Twelve of these segments, each with one tooth, form the stator ring of a servo motor. Datum: motor axis, x along the tooth's centre line.
- Frame: an aluminium tube with a 70 mm bore, shrunk over the ring. It must still grip at 80 K above room temperature.
- Rotor: 36.5 mm in diameter, 59 mm long, ten poles, up to 4,000 rpm. The air gap should be 0.4 to 0.8 mm and carries about 0.8 T.
- Coil: 35 turns of 0.9 mm enamelled wire, wound on the tooth before the ring is closed. The slot faces need insulation.
- End insulators: each has a peg, 1.4 mm in diameter and 2 mm long, at x 32.4.
- The ring must hold together by itself until the frame is on.
- Peak torque 7.1 N m over the ring.
- 360,000 segments a year.

Ten poles at 4,000 rpm mean 333 Hz, so I take thin sheet, 0.35 mm M270-35A, stamped and interlocked in the die to 59 mm. The slot faces get a 0.25 mm epoxy lining.

The bore of 37.5 mm leaves 0.5 mm of air. Each tooth gathers flux from a 9.8 mm pitch, so at 4.8 mm wide it works at 0.8 × 9.8 / 4.8 = 1.6 T. Its tip spreads to 7.5 mm and leaves a 2.2 mm slot mouth. The yoke can be thinner, because the flux divides there: 3.7 mm behind the tooth and 2.6 mm at the joints.

The ring measures 70.09 mm outside. Heat takes 0.06 of that interference away and leaves 0.03.

To hold the ring together, one joint face has a round rib of 1.26 mm and the other a 1.3 mm groove. Their centres lie 0.3 mm past the face, so the rib hooks and can only slide in endways. At least 0.6 mm of steel remains beside the groove, which the punch can leave cleanly. A 1.5 mm hole takes the pegs.

CAD program (build123d, mm):

```python
"""Stator segment."""

import math
from build123d import *

CUT = Mode.SUBTRACT
FRAME_BORE = 70
TEETH = 12
STACK_L = 59
STATOR_BORE, SHRINK_FIT, TOOTH_W, TIP_X, YOKE_X, SLOT_MOUTH = 37.5, 0.09, 4.8, 19.5, 31.3, 2.2
JOINT_R = 33.7
JOINT_D = 1.3
JOINT_HOOK = 0.3
PEG_X = 32.4
PEG_D = 1.4
HALF_TOOTH = math.radians(180 / TEETH)
TIP_W = STATOR_BORE * math.sin(HALF_TOOTH) - SLOT_MOUTH

far, half = FRAME_BORE, math.degrees(HALF_TOOTH)
with BuildPart() as segment:
    with BuildSketch():
        for x, length, width in ((YOKE_X, far, far), (TIP_X, YOKE_X - TIP_X, TOOTH_W), (0, TIP_X, TIP_W)):  # yoke, tooth, tip
            with Locations((x + length / 2, 0)):
                Rectangle(length, width)
        Polygon((0, 0), (far, -far * math.tan(HALF_TOOTH)), (far, far * math.tan(HALF_TOOTH)), align=None, mode=Mode.INTERSECT)
        Circle((FRAME_BORE + SHRINK_FIT) / 2, mode=Mode.INTERSECT)
        Circle(STATOR_BORE / 2, mode=CUT)
        with Locations(Rot(Z=half) * Pos(JOINT_R, JOINT_HOOK)):
            Circle(JOINT_D / 2 - 0.02)  # rib
        with Locations(Rot(Z=-half) * Pos(JOINT_R, JOINT_HOOK)):
            Circle(JOINT_D / 2, mode=CUT)  # undercut groove: the neighbour's rib slides in and hooks
        with Locations((PEG_X, 0)):
            Circle(PEG_D / 2 + 0.05, mode=CUT)
    extrude(amount=STACK_L)

result = segment.part
```
